This piece clips to a fan's inlet side and makes it a hot-swap module. Origin: fan centre; x to the connector, y to the inlet, z to the release side.

- Fan: inlet face y 19; 4.5 mm holes at x, z ±25, flange 3.9 mm; shroud radius 31.
- Impeller nose: y 17. A 12 mm probe at 25 N must not touch it.
- Connector: 5.7 x 7.7 mm, centred on y 1.6, z 22.3, floating 0.3 mm. Its 16.8 mm wide wings lie at x 31.8 to 33.6, enter toward +z and carry barbs.
- Cage: floor x 31.6, to be pressed with 0.7 N near z −19, and open round the connector to take a pocket at y −8.4 to 11.6, z above 17, x up to 35; wall above z 32.5, its 16 mm window centred on y −2.5 with the holding edge at x −17.5; keying groove, 2 mm wide, at z 29.6, y above 22.
- End cap: 3.9 mm holes at x −28.3, z ±25, y 21.8.
- Outlet cover: its wall, z 31.4 to 32.5, ends at y −11.
- Release: 10 N at most; survives 40 N.
- Label 25.4 x 12.7 mm.
- V-0; 200,000 yearly.

One moulding does all of this if the plastic can bend, so I choose PC-ABS V0, pulled along the fan's axis with slides for latch and pocket.

The latch is an arm 14.6 mm wide and 1.6 mm thick, and is its own return spring. Its tooth stands 2 mm high at x −17.5, behind a ramp of about 11°. A 9° swing drops the tooth 2.4 mm, clear of the cage; then the pad's heel rests on the fan's shroud, which takes a hard push. I estimate 5.4 N. The sharp corner under the root is its weak spot.

The inlet plate has four hooks on moats for the fan's holes, and a guard of three rings and eight spokes. The gaps between rings are 6.9 mm, the hole in the middle is 9.4 mm, and 1.7 mm remains to the impeller.

The pocket opens downward, with windows on whose sills the connector's barbs catch. A 1.5 mm rail keys the module. One curved foot presses on the floor, and the end wall at x 31.4 stops the depth. A 0.6 mm recess takes the label.

The part in FreeCAD (millimetres):

```python
"""Carrier."""

import FreeCAD as App
import Part
from FreeCAD import Vector
from math import atan2, cos, radians, sin, tan

DRAFT = 0.6
LEAN = tan(radians(DRAFT))
FAN, DEPTH, HOLE_PITCH, HOLE_D = 60, 38, 50, 4.5  # standard fan 60 x 38
FLANGE = 4
STANDOFF, PLATE, BEVEL = 0.5, 2.2, 0.6
INNER = DEPTH / 2 + STANDOFF
FACE = INNER + PLATE
LEFT, RIGHT, BOTTOM, TOP = -30.8, 30.5, -FAN / 2, 32.5
OPENING_R, OPENING_W = 29.5, 57
SLOT_X, SLOT_W, SLOT_H = 22.75, 2.8, 6
HOOK_X, HOOK_W, HOOK_L = 23.75, 3.5, 8  # 0.1 clear of the fan's hole at its corners
HOOK_T, HOOK_SINK, MOAT, BARB, NIP = 1, 1.1, 1.2, 0.45, 0.07  # each hook rises from a moat, which makes it long enough to bend
LIP_R, LIP_H, REST_L = 31.3, 0.35, 5  # a lip against bypass, with two pads that bear on the flange
STUD_X, STUD_D, STUD_H, STUD_RAMP = -28.3, 3.6, 1.2, 30
FOOT_X, FOOT_FROM, FOOT_TO, FOOT_T, FOOT_ARM, TOE_R = 27.3, 16.8, 24.7, 0.8, 5.8, 1.1
FOOT_SQUEEZE = 0.4
GUARD_RINGS, GUARD_SPOKES, GUARD_W, GUARD_IN = (5.5, 14, 22.5), 8, 1.6, 0.8  # finger guard
SEAM_Y = -10.7
SEAM_LAP = 2
FACE_WALL = 1.1
SIDE_WALL = 2.3
END_X, END_WALL, END_DOWN, END_LIP = 31.4, 1.2, -4, 1.5  # the end wall is the depth stop
RAIL_TO, RAIL_Z, RAIL_W, RAIL_H = 28, 29.6, 1.5, 1.5  # a rail on the inlet face keys the module to a groove in its bay
CUTOUT_X, CUTOUT_Y = -13.5, 11
RECESS, RECESS_AT, RECESS_DEPTH = (26.8, 14.2), (15, 7.3), 0.6
WINDOW, WINDOW_AT = (7, 2.7), (18, -5.3)
LATCH_X = -1.5
LATCH_Y = -2.5
LATCH_W = 14.6
LATCH_T = 1.6
RAMP_X = -7
TOOTH_X = -17.5
TOOTH_H = 2
PAD_END, PAD_NECK, PAD_W, PAD_RIM, PAD_R, PAD_SAG = -31, -22, 18.6, 1.2, 12, 3.2
PAD_T, HEEL_X = 1.4, -18.7  # the pad's underside
GRIP_RIBS, GRIP_R, NUB_X, NUB_R = (-30.3, -28), 0.6, -29, 0.9
EAR_X = -24
PLUG_Y = 1.6
PLUG_Z = 22.3
PLUG_W = 5.7
FLOAT = 0.3
PLUG_H = 7.7
POCKET_FROM, POCKET_TO, POCKET_W, POCKET_Z, POCKET_WALL = 30.5, 35, 20, 17, 1.2
SILL_Z, LINTEL_Z, PANE_W, LEDGE_Z = 21, 29, 3.7, 31.3


def span(xs, ys, zs):
    """A box between pairs of coordinates."""
    return Part.makeBox(xs[1] - xs[0], ys[1] - ys[0], zs[1] - zs[0], Vector(xs[0], ys[0], zs[0]))


def block(size, centre=(0, 0, 0)):
    """A box round its centre."""
    return span(*[(c - s / 2, c + s / 2) for c, s in zip(centre, size)])


def disc(radius, distance, height):
    """A disc parallel to the plates, rising towards the fan from a distance from its middle."""
    return Part.makeCylinder(radius, height, Vector(0, -distance, 0), Vector(0, 1, 0))


def polygon(points):
    """A flat face with straight sides."""
    corners = [Vector(*point) for point in points]
    return Part.Face(Part.makePolygon(corners + corners[:1]))


def near_to(shape, *point):
    """The edge whose middle is nearest to a point."""
    return min(shape.Edges, key=lambda edge: edge.CenterOfMass.distanceToPoint(Vector(*point)))


def round_upright(box, radius):
    """A box with its edges along Y rounded."""
    return box.makeFillet(radius, [edge for edge in box.Edges if abs(edge.Curve.Direction.y) > 0.9])


def at_corners(shape):
    """Copies of a shape at the fan's four corners."""
    pair = [shape, shape.mirror(Vector(0, 0, 0), Vector(0, 0, 1))]
    return pair + [item.mirror(Vector(0, 0, 0), Vector(1, 0, 0)) for item in pair]


def hook_windows():
    """The windows under the four barbs."""
    window = span(
        (SLOT_X - SLOT_W / 2, SLOT_X + SLOT_W / 2),
        (-FACE, STANDOFF - INNER),
        (HOLE_PITCH / 2 - SLOT_H / 2, HOLE_PITCH / 2 + SLOT_H / 2),
    )
    return at_corners(round_upright(window, 1))


def hook_moats():
    """The hollows in a plate's inner face, round the hooks' roots."""
    outer = HOOK_X + HOOK_T + MOAT
    moat = span(
        (SLOT_X, outer),
        (-INNER - HOOK_SINK, -INNER),
        (HOLE_PITCH / 2 - SLOT_H / 2, HOLE_PITCH / 2 + SLOT_H / 2),
    )
    return at_corners(round_upright(moat, 0.8))


def hooks():
    """Four tapered hooks that pass the corner holes of a fan 60 and catch behind its flange."""
    catch, tip, z = DEPTH / 2 - FLANGE + NIP, INNER - HOOK_L, HOLE_PITCH / 2
    cone = Part.makeCone(HOLE_D / 2, 0.8, catch - tip, Vector(z - BARB, -catch, z), Vector(0, 1, 0))
    barb = cone.common(span((0, HOOK_X + 0.3), (-INNER, 0), (z - HOOK_W / 2 + 0.2, z + HOOK_W / 2 - 0.2)))
    sections = []
    for y, shift, thick in ((FACE, 0.03, 1.05 * HOOK_T), (catch, -0.04, 0.8 * HOOK_T), (tip, 0, 0.7 * HOOK_T)):
        x, half = HOOK_X + shift, HOOK_W / 2 - LEAN * (INNER - y)
        sections.append(
            Part.makePolygon([
                Vector(x, -y, z - half),
                Vector(x + thick, -y, z - half),
                Vector(x + thick, -y, z + half),
                Vector(x, -y, z + half),
                Vector(x, -y, z - half),
            ])
        )
    return at_corners(barb.fuse(Part.makeLoft(sections, True, True)))


def spring_foot():
    """An arm with a curled toe, whose crest stands beyond the depth stop."""
    crest, toe_z = END_X + FOOT_SQUEEZE - FOOT_T / 2, FOOT_TO - FOOT_ARM
    run, rise = crest - (RIGHT - 1.2), FOOT_TO + 0.5 - toe_z
    arm_r = (run**2 + rise**2) / (2 * run)
    toe, arm, half = radians(-135), atan2(rise, arm_r - run), FOOT_T / 2

    def at(radius, angle, aside=0.0):
        """A point beside one of the two arcs that meet at the crest."""
        r = radius + aside
        return Vector(crest - radius + r * cos(angle), -INNER, toe_z + r * sin(angle))

    arm_cap = at(arm_r, arm) + Vector(-sin(arm), 0, cos(arm)) * half
    toe_cap = at(TOE_R, toe) + Vector(sin(toe), 0, -cos(toe)) * half
    arcs = [
        Part.Arc(at(TOE_R, toe, half), at(TOE_R, toe / 2, half), at(TOE_R, 0, half)),
        Part.Arc(at(arm_r, 0, half), at(arm_r, arm / 2, half), at(arm_r, arm, half)),
        Part.Arc(at(arm_r, arm, half), arm_cap, at(arm_r, arm, -half)),
        Part.Arc(at(arm_r, arm, -half), at(arm_r, arm / 2, -half), at(arm_r, 0, -half)),
        Part.Arc(at(TOE_R, 0, -half), at(TOE_R, toe / 2, -half), at(TOE_R, toe, -half)),
        Part.Arc(at(TOE_R, toe, -half), toe_cap, at(TOE_R, toe, half)),
    ]
    return Part.Face(Part.Wire([arc.toShape() for arc in arcs])).extrude(Vector(0, -PLATE, 0))


def finger_guard():
    """Rings and spokes; they stand a little into the fan's mouth, for stiffness."""
    spoke_from, spoke_to = GUARD_RINGS[0], OPENING_R + 0.3
    height = PLATE + GUARD_IN
    spoke = span((spoke_from, spoke_to), (-FACE, -FACE + height), (-GUARD_W / 2, GUARD_W / 2))
    spokes = [
        spoke.rotated(Vector(0, 0, 0), Vector(0, 1, 0), i * 360 / GUARD_SPOKES) for i in range(GUARD_SPOKES)
    ]
    rings = [
        disc(r + GUARD_W / 2, FACE, height).cut(disc(r - GUARD_W / 2, FACE, height)) for r in GUARD_RINGS
    ]
    guard = rings[0].fuse(rings[1:] + spokes)
    guard = guard.cut(disc(FAN, INNER, GUARD_IN).cut(disc(OPENING_R - 0.3, INNER, GUARD_IN)))
    return guard.rotated(Vector(0, 0, 0), Vector(0, 1, 0), 180 / GUARD_SPOKES)


def ramped_stud():
    """A stud for the cap, at mid-height of the plate."""
    low, high = -FACE - 0.05, -FACE - 0.05 - STUD_D * tan(radians(STUD_RAMP))
    ramp = polygon([
        (STUD_X - STUD_D / 2, low, -STUD_D),
        (STUD_X + STUD_D / 2, high, -STUD_D),
        (STUD_X - STUD_D / 2, high, -STUD_D),
    ]).extrude(Vector(0, 0, 2 * STUD_D))
    cone = Part.makeCone(STUD_D / 2, STUD_D / 2 - 0.15, STUD_H, Vector(STUD_X, -FACE, 0), Vector(0, -1, 0))
    return cone.cut(ramp)


def plate():
    """The plate with opening, hooks, studs for the cap and a spring foot, built on the fan's outlet side; the result mirrors it to the inlet."""
    outline = [(LEFT, TOP), (LEFT, BOTTOM), (RIGHT, BOTTOM), (RIGHT, END_DOWN - 2.5), (END_X, END_DOWN), (END_X, TOP)]
    body = polygon([(x, -INNER, z) for x, z in outline]).extrude(Vector(0, -PLATE, 0))
    body = body.makeFillet(3, [near_to(body, RIGHT, -INNER - PLATE / 2, BOTTOM)])
    outside = min(body.Faces, key=lambda face: face.CenterOfMass.y)
    body = body.makeChamfer(BEVEL, outside.Edges)

    lip = disc(LIP_R, INNER, LIP_H).common(block((FAN - 0.4, FAN, FAN - 0.4)))
    # the pads lie midway between the hooks: the plate bows and takes up the flange's tolerance
    pads = block((FAN - 0.4, STANDOFF, REST_L), (0, -INNER + STANDOFF / 2, 0))
    opening = disc(OPENING_R, FACE, PLATE + STANDOFF).common(block((OPENING_W, FAN, OPENING_W)))
    foot_gap = span((FOOT_X, FOOT_X + 5), (-FACE, STANDOFF - INNER), (-FOOT_TO, -FOOT_FROM))
    body = body.fuse(lip).fuse(pads).cut(opening).cut(hook_windows()).cut(foot_gap).cut(hook_moats())
    body = body.fuse(hooks())
    roots = [(x * (HOOK_X + HOOK_T), -INNER - HOOK_SINK, z * HOLE_PITCH / 2) for x in (-1, 1) for z in (-1, 1)]
    body = body.makeFillet(0.4, [near_to(body, *root) for root in roots])

    body = body.fuse(spring_foot().mirror(Vector(0, 0, 0), Vector(0, 0, 1)))
    body = body.fuse(finger_guard())
    stud = ramped_stud()
    return body.fuse([stud.translated(Vector(0, 0, z)) for z in (HOLE_PITCH / 2, -HOLE_PITCH / 2)])


def latch_plan(inset=0.0):
    """Arm and finger pad from above, as a tall prism."""
    half = [(LATCH_X, LATCH_W / 2 - inset), (PAD_NECK + 1.6 - inset / 2, LATCH_W / 2 - inset),
            (PAD_NECK - inset / 2, PAD_W / 2 - inset), (PAD_END, PAD_W / 2 - inset)]
    neck = half[1:3]
    if not inset:
        half = [(LATCH_X + 0.5, (LATCH_W + 1.7) / 2), (LATCH_X, (LATCH_W + 1.7) / 2)] + half
    outline = half + [(x, -y) for x, y in half[::-1]]
    plan = polygon([(x, LATCH_Y + y, TOP - PAD_R) for x, y in outline]).extrude(Vector(0, 0, 2 * PAD_R))
    plan = plan.makeFillet(1, [near_to(plan, x, LATCH_Y + side * y, TOP) for x, y in neck for side in (-1, 1)])
    if inset:
        return plan
    nubs = [
        Part.makeCylinder(NUB_R, 2 * PAD_R, Vector(NUB_X, LATCH_Y + side * PAD_W / 2, TOP - PAD_R))
        for side in (-1, 1)
    ]
    # the root is rounded into the wall
    root = [near_to(plan, LATCH_X, LATCH_Y + side * LATCH_W / 2, TOP) for side in (-1, 1)]
    return plan.makeFillet(0.8, root).fuse(nubs)


def finger_hollow():
    """The pad's hollow, with two ribs across its end."""
    axis_z = TOP - PAD_SAG + PAD_R
    hollow = Part.makeCylinder(PAD_R, -PAD_END, Vector(HEEL_X - 0.5, LATCH_Y, axis_z), Vector(-1, 0, 0))
    for x in GRIP_RIBS:
        hollow = hollow.cut(Part.makeTorus(PAD_R, GRIP_R, Vector(x, LATCH_Y, axis_z), Vector(1, 0, 0)))
    return hollow.common(latch_plan(PAD_RIM))


def latch():
    """A spring arm with a ramped tooth and a finger pad; the pad's heel stops on the fan's shroud."""
    under, heel, belly_r = TOP - LATCH_T, TOP - PAD_SAG - PAD_T, PAD_R + 4
    start, tip = Vector(RAMP_X, -PAD_W, TOP), Vector(TOOTH_X, -PAD_W, TOP + TOOTH_H)
    chord = tip - start
    middle = (start + tip) * 0.5 + Vector(-chord.z, 0, chord.x) * (0.3 / chord.Length)
    corners = [
        (TOOTH_X - 0.05, TOP),
        (PAD_END, TOP),
        (PAD_END, heel - 1),
        (HEEL_X - 1, heel - 1),
        (HEEL_X + under - heel, under),
        (LATCH_X, under),
        (LATCH_X, TOP),
    ]
    sides = Part.makePolygon([tip] + [Vector(x, -PAD_W, z) for x, z in corners] + [start])
    outline = Part.Wire([Part.Arc(start, middle, tip).toShape()] + sides.Edges)
    profile = Part.Face(outline).extrude(Vector(0, 2 * PAD_W, 0))
    # two pockets thin the tooth
    pockets = [
        block((5, 4.4, TOOTH_H), (TOOTH_X + 1.7 + 5 / 2, LATCH_Y + y, TOP + TOOTH_H - 0.9 + TOOTH_H / 2))
        for y in (-3.1, 3.1)
    ]
    belly = Part.makeCylinder(belly_r, -PAD_END, Vector(0, LATCH_Y, heel + belly_r), Vector(-1, 0, 0))
    return belly.common(profile).common(latch_plan()).cut(finger_hollow()).cut(pockets)


def drafted_block(length, width, height, base):
    """A block that narrows upward by the draft, on the middle of its base."""
    x, y, inset = length / 2, width / 2, LEAN * height
    wedge = Part.makeWedge(-x, 0, -y, -y + inset, -x + inset, x, height, y, y - inset, x - inset)
    return wedge.rotated(Vector(0, 0, 0), Vector(1, 0, 0), 90).translated(base)


def pocket_room():
    """Channels for the plug's wings and the slot for its body, open downward."""
    middle = Vector((POCKET_FROM + POCKET_TO) / 2, PLUG_Y, POCKET_Z)
    channels = drafted_block(
        POCKET_TO - POCKET_FROM - 2 * POCKET_WALL, POCKET_W - 2 * POCKET_WALL, FAN / 2 - POCKET_Z, middle
    )
    slot = drafted_block(
        POCKET_TO - POCKET_FROM + 1, PLUG_W + 2 * FLOAT + 0.2, PLUG_Z + PLUG_H / 2 + FLOAT - POCKET_Z, middle
    )
    return channels.fuse(slot)


def wall_underside(y):
    return TOP - SIDE_WALL + LEAN * (INNER - y)


near, far, lap = PLUG_Y - POCKET_W / 2, PLUG_Y + POCKET_W / 2, SEAM_Y - SEAM_LAP

wall = polygon([
    (END_X, INNER, TOP), (CUTOUT_X, INNER, TOP), (CUTOUT_X, CUTOUT_Y, TOP), (LATCH_X, CUTOUT_Y, TOP),
    (LATCH_X, lap, TOP), (POCKET_FROM, lap, TOP), (POCKET_FROM, near, TOP), (END_X, near, TOP),
]).extrude(Vector(0, 0, -SIDE_WALL))
wall = wall.makeFillet(2.5, [near_to(wall, CUTOUT_X, CUTOUT_Y, TOP - SIDE_WALL / 2)])
wall = wall.makeFillet(1, [near_to(wall, LATCH_X, CUTOUT_Y, TOP - SIDE_WALL / 2)])
wall = wall.cut(block((*WINDOW, 3 * SIDE_WALL), (*WINDOW_AT, TOP)))
# draft underneath, and a tongue with a lead-in that lies under the face plate's wall
tongue = TOP - FACE_WALL + 0.05
wall_profile = polygon([
    (-END_X, y, z)
    for y, z in [(INNER, TOP), (SEAM_Y, TOP), (SEAM_Y, tongue), (lap + 0.7, tongue), (lap, tongue - 0.3),
                 (lap, wall_underside(lap)), (INNER, wall_underside(INNER))]
]).extrude(Vector(2 * END_X, 0, 0))
wall = wall.common(wall_profile).cut(block((*RECESS, 2 * RECESS_DEPTH), (*RECESS_AT, TOP)))

pocket = polygon([
    (x, near, z)
    for x, z in [(POCKET_FROM + 0.2, POCKET_Z), (POCKET_TO, POCKET_Z), (POCKET_TO, LEDGE_Z), (POCKET_TO - 0.8, LEDGE_Z),
                 (POCKET_TO - 1, TOP - 0.6), (POCKET_TO - 2, TOP), (POCKET_FROM, TOP)]
]).extrude(Vector(0, POCKET_W, 0))
pocket = pocket.cut(pocket_room())
for ys in ((near, near + PANE_W), (far - PANE_W, far)):  # the plug's barbs catch on these windows' sills
    pocket = pocket.cut(span((POCKET_TO - POCKET_WALL - 0.2, POCKET_TO), ys, (SILL_Z, LINTEL_Z)))

end_wall = polygon([
    (END_X - END_WALL, INNER, POCKET_Z), (END_X - END_WALL + 0.1, far, POCKET_Z),
    (END_X, far, POCKET_Z), (END_X, INNER, POCKET_Z),
]).extrude(Vector(0, 0, TOP - POCKET_Z))
end_lip = span((END_X - END_WALL, END_X), (INNER - END_LIP, INNER), (END_DOWN, POCKET_Z))

rail_l = RAIL_TO - EAR_X - 0.5
rail_x = RAIL_TO - RAIL_W / 2
foot_w, crown_w = RAIL_W / 2, RAIL_W / 2 - RAIL_H * tan(radians(1))
rail = polygon([
    (rail_x, FACE, RAIL_Z - foot_w), (rail_x, FACE, RAIL_Z + foot_w),
    (rail_x, FACE + RAIL_H, RAIL_Z + crown_w), (rail_x, FACE + RAIL_H, RAIL_Z - crown_w),
]).extrude(Vector(RAIL_W - rail_l, 0, 0))
rail_end = polygon([
    (rail_x, FACE, RAIL_Z), (rail_x, FACE, RAIL_Z + foot_w),
    (rail_x, FACE + RAIL_H, RAIL_Z + crown_w), (rail_x, FACE + RAIL_H, RAIL_Z),
]).revolve(Vector(rail_x, FACE, RAIL_Z), Vector(0, 1, 0), 180)
rail = rail.fuse([rail_end, rail_end.mirror(Vector(RAIL_TO - rail_l / 2, 0, 0), Vector(1, 0, 0))])

result = plate().mirror(Vector(0, 0, 0), Vector(0, 1, 0))
for part in (wall, pocket, latch(), end_wall, end_lip, rail):
    result = result.fuse(part)
result = result.removeSplitter()
Part.show(result)
```
